We need the disc for a wheel brake on a slow outdoor vehicle.

- The bought caliper takes a disc of 220 mm diameter and 10 mm thickness. Its pads sweep from 70 to 109 mm radius.
- The disc bolts to a flat boss on the wheel motor's cover: six M8 screws on a 100 mm circle, centred by a pilot of 71.9 mm, 6 mm high.
- The middle of the friction ring lies 37 mm from that boss, on the vehicle's side.
- A fixed hub of 56 mm diameter reaches through the friction ring from the vehicle's side, and a 45 mm axle goes on through the pilot; the screws are tightened from the vehicle's side too.
- Braking torque up to 320 N m. A full stop from 7.5 m/s puts 2.8 kJ into each disc.
- Rain, grit. 240 a year.

Heat is no problem here: 2.8 kJ warms the 2 kg friction ring by about 3 K, so a solid ring does and vents would be wasted. Grey iron is the usual partner for car pads. It casts easily to a hat shape, and sand casting followed by turning suits 240 a year.

The ring has to stand 37 mm off its mounting face, so it hangs on a hat 126 mm outside and 116 inside. That 5 mm wall stays 7 mm clear of the linings' inner edge. The hat ends in a 7 mm flange, thicker than the pilot is high, so the pilot stays below the screw heads.

The 72 mm centre hole fits the pilot, and the 116 mm bore clears the 56 mm hub. Six 9 mm holes take the M8 screws. At 320 N m they share 6.4 kN, about 1.1 kN each, which their clamping carries by friction. The hat is open toward the vehicle, so a key reaches the screws.

The part in FreeCAD (millimetres):

```python
"""Brake disc. Origin in the middle of the friction ring."""

import math
import FreeCAD as App
import Part
from FreeCAD import Vector

BOSS_H = 14
DISC_PILOT_D = 72
DISC_D, DISC_T, DISC_Z, HAT_D = 220, 10, -51, 126
HAT_BORE = 116
HAT_T = 7
DISC_SCREWS = 6
DISC_PCD = 100


def polar(r, angle):
    return r * math.cos(math.radians(angle)), r * math.sin(math.radians(angle))


def circle_of(pcd, count, start=0):
    return [polar(pcd / 2, start + 360 * k / count) for k in range(count)]


DISC_HOLES = circle_of(DISC_PCD, DISC_SCREWS)


def half_section(*corners):
    """Section of a turned piece through corners (r, z), or (r, z, chamfer)."""
    points = []
    for before, corner, after in zip(corners[-1:] + corners[:-1], corners, corners[1:] + corners[:1]):
        here = Vector(corner[0], 0, corner[1])
        if len(corner) > 2:
            for other in (before, after):
                direction = Vector(other[0], 0, other[1]) - here
                direction.normalize()
                points.append(here + direction * corner[2])
        else:
            points.append(here)
    return Part.Face(Part.makePolygon(points + points[:1]))


top = -BOSS_H - DISC_Z
disc = half_section(
    (HAT_BORE / 2, -DISC_T / 2, 1), (DISC_D / 2, -DISC_T / 2, 0.5), (DISC_D / 2, DISC_T / 2, 0.5), (HAT_D / 2, DISC_T / 2, 1.5), (HAT_D / 2, top, 1.5),
    (DISC_PILOT_D / 2, top, 0.8), (DISC_PILOT_D / 2, top - HAT_T, 0.5), (HAT_BORE / 2, top - HAT_T)).revolve(Vector(0, 0, 0), Vector(0, 0, 1), 360)
for x, y in DISC_HOLES:
    disc = disc.cut(Part.makeCylinder(9 / 2, HAT_T + 1, Vector(x, y, top), Vector(0, 0, -1)))

result = disc
Part.show(result)
```
